On a lifting carriage, a 3 mm steel wire rope comes down, passes under this wheel and goes up again, the two strands 100 mm apart between centres. The wheel turns on a sealed 608 bearing, 8 × 22 × 7 mm, which sits midway between two fork cheeks 12 mm apart. A 3 mm pin, 55 mm from the axis, keeps a slack rope from jumping off. Rope tension reaches 750 N at the winch's trip, so the bearing takes 1,500 N. The rope moves at up to 42 mm/s, wet and gritty. The winch lifts the wheel too, so its mass counts. Make 300 a year.

The strands fix the radius to the rope's middle at 50 mm. At that size steel would weigh about 0.6 kg and acetal about 0.11 kg. The load allows acetal: 1,500 N over 3 × 100 mm of groove is 5 MPa, and over the bearing's 22 × 7 mm seat about 10 MPa. It doesn't rust either.

The wheel is 105 mm across and 10 mm wide, which leaves 1 mm to each cheek and 1 mm between rim and pin. The groove is 4 mm wide with a round bottom, and 4 mm deep, so the rope lies below the rim.

The bearing seat is 8.5 mm deep from one face, which puts the 7 mm bearing in the middle of the width, against a shoulder with a 19 mm bore. The seat is bored to 21.92 mm, because acetal gives and needs a tighter press fit than steel. Groove and seat are turned in one set-up, so that they run true.

The part in FreeCAD (millimetres):

```python
"""Transfer sheave."""

import FreeCAD as App
import Part
from FreeCAD import Vector

EDGE = 0.5
MAST_X = 12.5
FRAME_X = -87.5
ROPE = 3
SHEAVE_W = 10
SHEAVE_RIM = 2.5
SHEAVE_GROOVE = 4
TRANSFER_R = (MAST_X - FRAME_X) / 2

TRANSFER_SEAT = 21.92
SHEAVE_BORE = 19
SHEAVE_SEAT_DEPTH = (SHEAVE_W + 7) / 2
r = TRANSFER_R
seat = TRANSFER_SEAT
top = SHEAVE_W / 2

sheave = Part.makeCylinder(r + SHEAVE_RIM, SHEAVE_W, Vector(0, 0, -top))
sheave = sheave.cut(Part.makeCylinder(seat / 2, SHEAVE_SEAT_DEPTH + 1, Vector(0, 0, top - SHEAVE_SEAT_DEPTH)))

# Rim and seat mouth on the top face
sheave = sheave.makeChamfer(EDGE, [e for e in sheave.Edges if e.CenterOfMass.z > top - 0.01])
sheave = sheave.cut(Part.makeCylinder(SHEAVE_BORE / 2, SHEAVE_W + 2, Vector(0, 0, -top - 1)))

# Rope groove, round at the bottom and open at the rim
half = SHEAVE_GROOVE / 2
bottom = r - ROPE / 2
outside = bottom + 4 * SHEAVE_GROOVE
low = Vector(bottom + half, 0, -half)
high = Vector(bottom + half, 0, half)
groove = Part.Wire([
    Part.Arc(low, Vector(bottom, 0, 0), high).toShape(),
    Part.LineSegment(high, Vector(outside, 0, half)).toShape(),
    Part.LineSegment(Vector(outside, 0, half), Vector(outside, 0, -half)).toShape(),
    Part.LineSegment(Vector(outside, 0, -half), low).toShape(),
])
sheave = sheave.cut(Part.Face(groove).revolve(Vector(0, 0, 0), Vector(0, 0, 1), 360))

result = sheave
Part.show(result)
```
